A roller conveyor carries a post with a hand control on its side. Behind the side cover, an upright plate takes the post's screws. This part ties that plate to the conveyor's leg. Distances are from the cover's inner face, inward.

- It lies on the floor of a folded rail of 3 mm stainless sheet. The rail's upright web begins at 43.9 mm, with a 4 mm inside bend at its foot.
- Two M8 screws, 34 mm apart and 23 mm from the cover, pass through it and the rail into the leg. They are the leg's own screws.
- The upright plate, 56 mm wide and 9.53 mm thick, stands against the cover and is welded on.
- Load: 100 N on the post, 0.59 m above, either way.
- Wiped down wet.
- 120 a year.

The load is a moment: 100 x 0.59 = 59 N m, which tries to tip the foot off its two screws. I cut it from 9.53 mm plate, as thick as the upright, so that the weld joins equal sections. It is 304, since the conveyor is wiped wet.

It is 56 mm wide like the upright and 38 mm deep. It starts at the cover, under the upright, and ends 2 mm before the rail's bend begins, so it lies flat on the floor. That leaves 15 mm behind the screws. Tipping inward about that edge pulls them with 59 / 0.015 = 3.9 kN, or 2 kN each, which is modest for M8.

The 9 mm holes are plain, so the leg's screws do both jobs and the rail needs no more holes.

The model, in FreeCAD:

```python
"""Anchor foot. Lies in the rail, under the screws of the leg.
The origin is on the ground under the conveyor's middle; the cover's inner face is y = -591.96, and inward is +Y"""

import FreeCAD as App
import Part
from FreeCAD import Vector

CLEAR = {3: 3.4, 4: 4.5, 5: 5.5, 6: 6.6, 8: 9, 10: 11, 12: 13.5}  # clearance holes, ISO 273
STOUT = 3.04
HEAVY = 9.53
BED_Y = 595
BED_Z = (665, 806)
LEG_X = (-658, 553)
LEG_SCREW = 17
LEG_Y = BED_Y - 26
ANCHOR_W = 56


def span(middle, size):
    return middle - size / 2, middle + size / 2


def drill(shape, places, d, depth, start=0.25):
    """Holes that enter at these places, against Z."""
    holes = [
        Part.makeCylinder(d / 2, depth + start, place + Vector(0, 0, start), Vector(0, 0, -1))
        for place in places
    ]
    return shape.cut(holes)


def block(x, y, z):
    """A box between limits."""
    return Part.makeBox(x[1] - x[0], y[1] - y[0], z[1] - z[0], Vector(x[0], y[0], z[0]))


def on_top(z, points):
    return [Vector(x, y, z) for x, y in points]


LEG_SCREWS_X = [x + side * LEG_SCREW for x in LEG_X for side in (-1, 1)]
ANCHOR_Y, ANCHOR_Z = STOUT - BED_Y, BED_Z[0] + STOUT + HEAVY


def anchor_screws():
    return on_top(ANCHOR_Z, [(x, -LEG_Y) for x in LEG_SCREWS_X[:2]])


foot = block(span(LEG_X[0], ANCHOR_W), (ANCHOR_Y, 15 - LEG_Y), (ANCHOR_Z - HEAVY, ANCHOR_Z))
foot = drill(foot, anchor_screws(), CLEAR[8], HEAVY)

result = foot
Part.show(result)
```
